- Keeps a battery pack from rattling in a mobile robot that is carried, tipped and driven over sills.
- The pack weighs 0.46 kg. Its top is 94 x 68 mm, with edges rounded to 6 mm along the short sides, which leaves a flat 82 mm long.
- A steel strap crosses over the middle of the pack, along its length. It is 30 mm wide, with 98 mm of flat underside.
- The gap between pack and strap is 2 mm, and varies with the pack's sleeve.
- The pack is pushed up from below and taken out the same way; the part must stay with the strap.
- Jolts of 5 g; dry, up to 45 °C beside the cells.
- 2,000 a year.

The gap varies, so the part must be springy: foam, 3 mm thick when free. The strap squeezes it by 1 mm, a third, and it still presses if the gap grows by a few tenths.

At 84 x 28 mm it spans the length of the flat on the pack's top and stays 1 mm inside each edge of the strap. A 5 g jolt is 0.46 × 9.8 × 5 = 23 N. Over about 2,300 mm² that is 10 kPa, which suits a soft grade.

Self-adhesive sheet keeps it on the strap when the pack comes out. A steel-rule die cuts the outline in one stroke, and the 4 mm corners leave no sharp tip to peel.

The part in OpenSCAD (millimetres):

```openscad
// Battery pad.

$fn = 96;

PAD = [84, 28, 3];
corner_r = 4;

linear_extrude(PAD[2])
    offset(r = corner_r)
        square([PAD[0] - 2 * corner_r, PAD[1] - 2 * corner_r], center = true);
```
